- Locks one sliding tube of a ladder stile to the tube round it, and is drawn back 8 mm by a thumb slider. One million a year.
- Datum: the collar face where the pin's retaining clip stops. Minus is toward the tubes.
- Guides: 10.2 mm bores in nylon from -4.5 to 0 and from 23 to 26.5 mm.
- Outer tube wall: -4.5 to -5.7 mm, or to -6.2 mm in the thickest tube, with a 10.2 mm hole. The pin must never leave it.
- Inner tube: surface at -6.5 mm or deeper; its wall ends at -9.4 mm at most and has a 10.5 mm hole. Locked, the pin passes right through; drawn back, it clears the surface.
- The clip is DIN 6799 size 8, 1 mm thick. A spring of 11 mm bore pushes on it with 11 to 19 N.
- The slider's 5.9 mm split stud crosses the pin's axis at 35 mm. Beyond that is a hollow rung.
- Load: 1,500 N across the pin between the tube walls. Rain.

The nose position follows from both ends of the travel. Locked, it must lie beyond -9.4 mm. Drawn back 8 mm, it must stop between the outer tube's face at -4.5 and the inner tube at -6.5. I put it at -13.5, so it rests at -5.5, 1 mm from either limit.

At 10 mm diameter the pin runs in the bores with 0.2 mm of play. Shear is 1,500 / 78.5 = 19 MPa, so plain C10C is enough. At a million a year it is cold formed from wire, with the clip's 8 mm groove rolled in at the datum, then cross-drilled and zinc plated against rain.

The 6 mm cross hole at 35 mm takes the slider's stud. The tail ends at 44.5 mm, which leaves 6.5 mm of steel behind the hole and keeps the pin in its far bore throughout. The nose has only a 0.3 mm chamfer, so nearly its full diameter bears in the wall.

The model, in CadQuery:

```python
"""Lock pin. Along z, with the clip's groove at 0."""

import cadquery as cq

TUBE_SIZE, TOP_UNDER = (64, 60, 56, 52, 48, 44), 1  # the top tube is this much under its size, to run in a thicker tube
SHOULDER = 4.5
PIN_D = 10
PIN_L = 58
PIN_ENTRY = 7
CLIP_GROOVE = 8
CLIP_T = 1
SLIDER_IN = 35
PRONG_HOLE = 6
TUBE_D = (*TUBE_SIZE[:-1], TUBE_SIZE[-1] - TOP_UNDER)
STEP = (TUBE_D[0] - TUBE_D[1]) / 2
PIN_NOSE = SHOULDER + STEP + PIN_ENTRY  # beyond the collar's shoulder


def turned(points):
    """A round piece from its half section, (radius, height)."""
    return cq.Workplane("XZ").polyline(points).close().revolve(360, (0, 0), (0, 1))


def pin_profile():
    r, tail = PIN_D / 2, PIN_L - PIN_NOSE
    return [(0, -PIN_NOSE), (r - 0.3, -PIN_NOSE), (r, 0.3 - PIN_NOSE), (r, tail - 0.5), (r - 0.5, tail), (0, tail)]


groove = cq.Workplane("XY").circle(PIN_D).circle(CLIP_GROOVE / 2).extrude(CLIP_T + 0.05)
prong_hole = cq.Workplane("YZ", origin=(0, 0, SLIDER_IN)).circle(PRONG_HOLE / 2).extrude(PIN_D, both=True)

pin = turned(pin_profile()).cut(groove).cut(prong_hole)

result = pin
```
